A flat serial lead runs under the lid of a table-top box and out through a hole. Someone will tug its free end, and the pull must not reach the circuit board.

- Hold the lead against the lid's underside. It is three wires side by side, 3.6 mm wide and 1.2 mm thick.
- The lead must go in and out sideways, with its plugs already fitted.
- The lid is 3 mm acrylic with two through slots, each 4.3 x 2.3 mm, 8.5 mm apart between centres along the lead's direction.
- Nothing may stand above the lid.
- Indoor use; one needed a year.

The lead has plugs on it, so a closed loop is out. I make a jaw that is open along one side.

The jaw leaves 1 mm under the lid for a 1.2 mm lead, so it squeezes the wires by 0.2 mm. It is 5 mm deep. The outer 1 mm slopes open as a lead-in, and the remaining 4 mm covers all three wires. The jaw is 3 mm thick and 12.5 mm long.

Two tabs of 4 x 2 mm stand 3 mm high. They fill the lid's slots with 0.15 mm of play a side for glue, and end flush with its top.

It is PLA, printed solid with the tabs up. The jaw's gap then faces upward and needs no support.

The model, in build123d:

```python
"""Lead clip. Open at the front, so that the lead slides in and out sideways."""

from build123d import *

UP = (Align.CENTER, Align.CENTER, Align.MIN)
LEAD_IN = 0.5  # how far the jaw's mouth widens
SHEET = 3
CLIP_TAB = (4, 2)
CLIP_TAB_PITCH = 8.5
CLIP_H, CLIP_W, CLIP_JAW, CLIP_GAP = 4, 6, 5, 1  # its jaw squeezes the serial lead against the lid

root, tip = -CLIP_W / 2, -CLIP_W / 2 - CLIP_JAW
with BuildPart() as clip:
    with BuildSketch(Plane.YZ):
        Polygon((root, 0), (root, -CLIP_GAP), (tip + 1, -CLIP_GAP), (tip, -CLIP_GAP - LEAD_IN), (tip, -CLIP_H), (-root, -CLIP_H), (-root, 0), align=None)
    extrude(amount=(CLIP_TAB_PITCH + CLIP_TAB[0]) / 2, both=True)
    with GridLocations(CLIP_TAB_PITCH, 0, 2, 1):
        Box(*CLIP_TAB, SHEET, align=UP)
    chamfer(clip.edges().group_by(Axis.Z)[-1], 0.3)

result = clip.part
```
